Three driver boards plug upright into a controller board. People pull motor plugs off their top edges, and the drivers must not come out with them or rock in their sockets. Design the piece that guides and keeps them.

Datum: the controller's upper face, in the plane of the middle driver, at the drivers' rear edges. The drivers are 1.6 thick, 24 apart and 34 high, and their lower edges sit 8.5 above the controller. Each has a 3.2 hole, 4 in front of its rear edge and 16 above its lower edge. The controller has two 3.2 holes, 2 in front of the rear edges and 12 to either side of the middle, for 2.9 tapping screws from below that stand 7.9 out of it.

A driver must come out for service without tools at the soldered joints. Yearly quantity: 50.

Narrow blind slots with a cross hole would need a mould with a side pull, which 50 a year does not repay. I print the rack in PA12 powder, standing on its foot.

It is a bar 56 mm long, 10 mm deep and 30 mm high, with three slots open to the front and top. Each is 2.2 mm wide, 0.3 mm a side over the board, and takes 7 mm of its rear edge. The slot's floor is at 8.2 mm, just under the board's edge at 8.5 mm, so the socket and not the rack sets the height. Small chamfers at the top lead the boards in.

One 3.4 mm hole runs the whole length, 24.5 mm up, in line with the holes in the drivers. A single M3 bolt through it keeps all three in place, and drawing it frees them.

Two 2.3 mm pilot holes, 10 mm deep, take the screws from below. They lie midway between the slots, in solid nylon.

The model, in CadQuery:

```python
"""Card rack. Three slots guide the drivers into their sockets, and one bolt through all keeps them there.

The origin is the middle of the bar's foot, 2 mm in front of the brief's datum at the drivers' rear edges; x points to the front.
"""

import cadquery as cq

M3_HOLE = 3.4
PCB_T = 1.6
DRIVER_PITCH = 24
DRIVER_REAR = 24
DRIVER_HOLE = (20, 16)
SOCKET_H = 8.5
RACK_SIZE, RACK_SLOT, RACK_PLAY, RACK_PILOT = (10, 56, 30), 7, 0.3, (2.3, 10)  # holds the drivers' rear edges
RACK_BOLT_X = RACK_SIZE[0] / 2 - RACK_SLOT + DRIVER_REAR - DRIVER_HOLE[0]

depth, length, height = RACK_SIZE
slots = (
    cq.Workplane("XY", origin=(depth / 2, 0, SOCKET_H - RACK_PLAY))
    .pushPoints([(0, -DRIVER_PITCH), (0, 0), (0, DRIVER_PITCH)])
    .rect(2 * (RACK_SLOT + RACK_PLAY), PCB_T + 2 * RACK_PLAY)
    .extrude(height - SOCKET_H + RACK_PLAY)
)
bolt = (
    cq.Workplane("XZ")
    .moveTo(RACK_BOLT_X, SOCKET_H + DRIVER_HOLE[1])
    .circle(M3_HOLE / 2)
    .extrude(length / 2, both=True)
)
pilots = (
    cq.Workplane("XY")
    .pushPoints([(0, -DRIVER_PITCH / 2), (0, DRIVER_PITCH / 2)])
    .circle(RACK_PILOT[0] / 2)
    .extrude(RACK_PILOT[1])
)
rack = (
    cq.Workplane("XY")
    .box(depth, length, height, centered=(True, True, False))
    .cut(slots)
    .faces(">Z")
    .edges("|X")
    .chamfer(0.6)
    .cut(bolt)
    .cut(pilots)
)

result = rack
```
